- Holds a 28 mm gear motor on the end of a worm's bearing block, and keeps the worm's front bearing in its seat.
- Datum: the block's end face on the worm's axis; y is up.
- Bearing: 15 × 28 × 7, its end flush with the datum. Its inner ring turns and must not be touched.
- Block: two M3 threads at x = ±20.5, y = 3.5.
- Motor: boss 14 × 2 mm; four M3 threads, 6 mm deep, on a 23 mm circle at 45 degrees; shaft 6 × 18 mm. The worm's bore for it ends 13.7 mm inside the datum.
- A deck lies at y = −5, with a window 34.4 mm wide under the worm. Side walls stand at x = ±28.
- Load: when the lift's clutch slips at 22 N m, the wheel of 17.5 mm pitch radius pushes the worm at the flange with 1,260 N.
- Greased, in a sealed housing; 150 a year.

The worm's thrust sets the thickness. Two screws carry 630 N each, and the bearing ring presses between them. The middle of the plate bends with about 630 × (20.5 − 8.3) = 7.7 N m. Beside the 14 mm bore 18 mm of width is left, 4.5 mm thick: 126 N/mm², under half the yield of 6061-T6. So a 5 mm milled plate will do. It also leaves 13 mm of motor shaft in the worm, short of the bore's end.

The face toward the bearing is relieved 0.5 mm deep over a 24.5 mm circle. Only the outer ring is touched. The relief widens round the four motor screws, which are countersunk from this side.

The outline steps round the deck. The body is 30 mm wide and dips into the window down to y = −16. The ears, 49 mm across, start at y = −4.5, half a millimetre above the deck.

The part in build123d (millimetres):

```python
"""Motor flange. Its face is relieved, so that it touches only the outer ring of the worm's bearing."""

from collections import namedtuple
from math import cos, radians, sin, tan
from build123d import *

DECK_TOP = 104
LIFT_AT = (-67, 139)
WORM_M = 1.25
WORM_WHEEL_Z = 28
WORM_D = 25
WORM_CENTRES = (WORM_M * WORM_WHEEL_Z + WORM_D) / 2
WORM_Z = LIFT_AT[1] - WORM_CENTRES
FLANGE_T = 5
LIFT_MOTOR_PCD = 23
FLANGE_SCREWS = [(s * 20.5, 3.5) for s in (-1, 1)]
CLEARANCE = {1.6: 1.8, 2: 2.4, 2.5: 2.9, 3: 3.4, 4: 4.5, 5: 5.5, 6: 6.6}
SUNK_HEAD = {1.6: 3.0, 2: 4.48, 3: 6.72, 4: 8.96, 5: 11.2}  # ISO 10642
X, Y, Z = Vector(1, 0, 0), Vector(0, 1, 0), Vector(0, 0, 1)
CUT = Mode.SUBTRACT


def plan(z):
    """Sketch in x and y."""
    return Plane.XY.offset(z)


def aim(at, way, zero=None):
    """A place whose z axis points along way."""
    way = Vector(way).normalized()
    return Location(Plane(origin=at, z_dir=way, x_dir=zero or (Y if abs(way.X) > 0.9 else X - way * way.X)))


def polar(r, angle):
    return r * cos(radians(angle)), r * sin(radians(angle))


def circle_of(r, count, start=0):
    return [polar(r, start + 360 * k / count) for k in range(count)]


def mirrored(half):
    """An outline that is symmetric about its second axis."""
    return [*half, *[(-u, *rest) for u, *rest in reversed(half)]]


def outline(points):
    """A polygon; a third number rounds that corner."""
    with BuildSketch() as sketch:
        Polygon(*[p[:2] for p in points], align=None)
        for u, v, r in [p for p in points if len(p) == 3]:
            fillet(sketch.vertices().sort_by_distance((u, v, 0))[0], r)
    return sketch.sketch


def pad(plane, sketch, amount, mode=Mode.ADD, both=False):
    extrude(plane * sketch, amount, dir=plane.z_dir, both=both, mode=mode)


Holes = namedtuple("Holes", "points way d depth core end through flat fit sink pitch")
HOLES = []  # the hole table of the piece in hand, which the machine programs read
POINT = tan(radians(20))  # drills have 140 degree points


def cut_holes(h):
    r, core = h.d / 2, h.core / 2
    wall = [(h.sink / 2, 0), (r, h.sink / 2 - r)] if h.sink else [(r, 0)]
    wall += [(r, h.depth)] + ([(core, h.depth), (core, h.end)] if h.end > h.depth else [])
    section = [(0, 0), *wall, (0, h.end if h.through or h.flat else h.end + core * POINT)]
    cutter = Solid.revolve(Face(Wire.make_polygon([(u, 0, v) for u, v in section])), 360, Axis.Z)
    add([aim(p, h.way) * cutter for p in h.points], mode=CUT)


def hole(points, way, d, depth, through=False, flat=False, fit=False, sink=0, pitch=None):
    """Holes from points along way. flat: a flat bottom; fit: reamed or bored; sink: diameter of a 90 degree mouth; pitch: tapped."""
    core, end = d, depth
    if pitch:
        core, end = d - pitch, depth if through else depth + 2 * pitch
    elif fit and not (through or flat):
        core, end = round(d - 0.2, 1), depth + 0.8
    HOLES.append(Holes([tuple(p) for p in points], tuple(way), d, depth, core, end, through, flat, fit, sink, pitch))
    cut_holes(HOLES[-1])


def countersunk(points, way, size, depth):
    hole(points, way, CLEARANCE[size], depth, through=True, sink=SUNK_HEAD[size])


def on_z(points, z):
    return [(u, v, z) for u, v in points]


def ring_seam(d, at=(0, 0)):
    with BuildSketch() as sketch:
        with Locations(at):
            Circle(d / 2)
    return sketch.sketch


def discs(d, centres):
    with BuildSketch() as sketch:
        with Locations(*centres):
            Circle(d / 2)
    return sketch.sketch


WORM_FOOT = DECK_TOP - WORM_Z
LIFT_MOTOR_SCREWS, FLANGE_RELIEF = circle_of(LIFT_MOTOR_PCD / 2, 4, 45), 0.5

ear = WORM_FOOT + 0.5
with BuildPart() as flange:
    pad(plan(0), outline(mirrored([(15, -16, 1), (15, ear, 2.1), (24.5, ear, 2), (24.5, 8, 2), (12, 16, 2)])), FLANGE_T)
    pad(plan(0), ring_seam(24.5) + discs(9, LIFT_MOTOR_SCREWS), FLANGE_RELIEF, CUT)
    hole([(0, 0, 0)], Z, 14, FLANGE_T, through=True, fit=True)
    countersunk(on_z(LIFT_MOTOR_SCREWS, FLANGE_RELIEF), Z, 3, FLANGE_T - FLANGE_RELIEF)
    hole(on_z(FLANGE_SCREWS, 0), Z, CLEARANCE[3], FLANGE_T, through=True)

result = flange.part
```
